The drive wheel of a 40 kg robot turns on a fixed axle that stands out from an aluminium plate. Please design that axle.

With z = 0 on the plate's outer face: the plate is 8 mm thick and has a 12 mm bore. Two 6001 bearings (12 mm bore, inner ring 17.1 mm outside) and the spacer between them fill z 7 to z 45. Their inner rings must be clamped endwise, and so must the plate. At both ends there is room for a washer 15 mm across and a low screw head.

Forces: 120 N upward at the tyre's middle, z 35; 72 N sideways at the floor, 50 mm below the axle; 150 N across from a gear at z 13. Grease inside, mop water outside. We make 40 a year.

Bending is greatest at the plate: 120 N × 35 mm plus 72 N × 50 mm is 7.8 N m, and with the gear's 2 N m across it comes to 8 N m. A 12 mm section with an M5 hole has 164 mm³, so the stress is about 49 MPa, and a doubled shock stays near 100. The bearing's own bore is therefore big enough, and I turn the axle from 303, which cuts freely and needs no coating against damp.

A 16 mm collar, 7 mm long, seats on the plate and sets the first bearing at z 7. It is smaller than the inner ring, so it can't rub the seal or the outer ring.

Both ends are deliberately short. The spigot is 7.5 mm for 8 mm of plate, so its washer clamps the plate rather than the axle's end. The journal is 37.5 mm for 38 mm of rings, to be sure of the same: a 6001 of normal class may be 0.12 mm narrow, and two such leave 37.76 mm of rings. That is 0.04 mm less than a journal of 37.8 mm, on which the washer would stop and leave the rings loose. 37.5 mm leaves 0.26 mm even then for the spacer's and the axle's own tolerances. M5 threads run 12 mm deep.

The part in FreeCAD (millimetres):

```python
"""Stub axle. The collar's face on the drive plate is z = 0."""

import FreeCAD as App
import Part
from FreeCAD import Vector

TAP_DRILL = {3: 2.5, 4: 3.3, 5: 4.2, 6: 5, 8: 6.8}
TAP_RUN_OUT, LEAD_IN = 2.5, 0.5
AXLE_D, AXLE_COLLAR, AXLE_COLLAR_L, AXLE_SPIGOT_L, AXLE_JOURNAL_L, AXLE_THREAD_L = 12, 16, 7, 7.5, 37.5, 12
AXLE_FIT = 0.02

bottom, top = -AXLE_SPIGOT_L, AXLE_COLLAR_L + AXLE_JOURNAL_L

spigot = Part.makeCylinder((AXLE_D - AXLE_FIT) / 2, AXLE_SPIGOT_L, Vector(0, 0, bottom))
collar = Part.makeCylinder(AXLE_COLLAR / 2, AXLE_COLLAR_L)
journal = Part.makeCylinder(AXLE_D / 2, AXLE_JOURNAL_L, Vector(0, 0, AXLE_COLLAR_L))
axle = collar.multiFuse([spigot, journal]).removeSplitter()

ends = [
    e for e in axle.Edges
    if isinstance(e.Curve, Part.Circle)
    and min(abs(e.CenterOfMass.z - bottom), abs(e.CenterOfMass.z - top)) < 1e-4
]
axle = axle.makeChamfer(LEAD_IN, ends)

# A tapped hole in each end
for z, inward in ((bottom, Vector(0, 0, 1)), (top, Vector(0, 0, -1))):
    start = Vector(0, 0, z)
    axle = axle.cut(Part.makeCylinder(5 / 2, AXLE_THREAD_L, start, inward))
    axle = axle.cut(Part.makeCylinder(TAP_DRILL[5] / 2, AXLE_THREAD_L + TAP_RUN_OUT, start, inward))

result = axle
Part.show(result)
```
